Two stainless bearings on a slurry pump's upright shaft are held apart by this ring, which touches only their outer rings.

- Housing bore: 62.01 mm, straight past both bearings.
- Bearings: 62 mm outside. The faces of their outer rings are 24 mm apart, and the seals and cages begin inside 53.3 mm.
- The upper bearing takes the impeller's thrust, about 2.3 kN downward. It reaches the housing's shoulder through this ring and the lower bearing's outer ring.
- The ring goes in with the shaft and must slide in the bore.
- It stands still; the shaft turns at 2,300 rpm inside it.
- 40 a year.

The thrust passes straight through this ring, so its two faces matter most. They must be flat, parallel and exactly 24 mm apart, because they set where the upper bearing sits. Turning and boring does all of it.

Outside, it measures 61.8 mm, 0.2 less than the bore, so it slides in with the bearings and can't jam. The bore is 54 mm, just outside the bearings' seals. The bearings' outer corners are rounded by about 1 mm, more than this ring's chamfers, so each face bears on solid ring from 54 to 60 mm, 3 mm wide. That is about 540 mm², so 2.3 kN presses with only 4.3 MPa.

Strength would allow almost any metal. I take 304 because both bearings are stainless, and a plain steel ring between them would rust first if water got in. Small chamfers on the outer edges ease it into the bore.

The model, in CadQuery:

```python
"""Bearing spacer. Between the bearings' outer rings."""

import cadquery as cq

PUMP_BEARINGS = (-14, 26)

BEARINGS = {6204: (20, 47, 14, 28.6), 6206: (30, 62, 16, 40.3), 7206: (30, 62, 16, 42.6), 2205: (25, 52, 18, 32), 2207: (35, 72, 28, 42)}  # bore, outside, width, inner ring
TIGHT = 0.012
PUMP_SEAT = (BEARINGS[6206][1] + TIGHT) / 2
LOWER_TOP = PUMP_BEARINGS[0] + BEARINGS[6206][2]
RACE_SHOULDER = 27

result = (
    cq.Workplane("XY", origin=(0, 0, LOWER_TOP))
    .circle(PUMP_SEAT - 0.1)
    .extrude(PUMP_BEARINGS[1] - LOWER_TOP)
    .edges("%CIRCLE")
    .chamfer(0.5)
    .faces(">Z")
    .workplane()
    .hole(2 * RACE_SHOULDER)
)
```
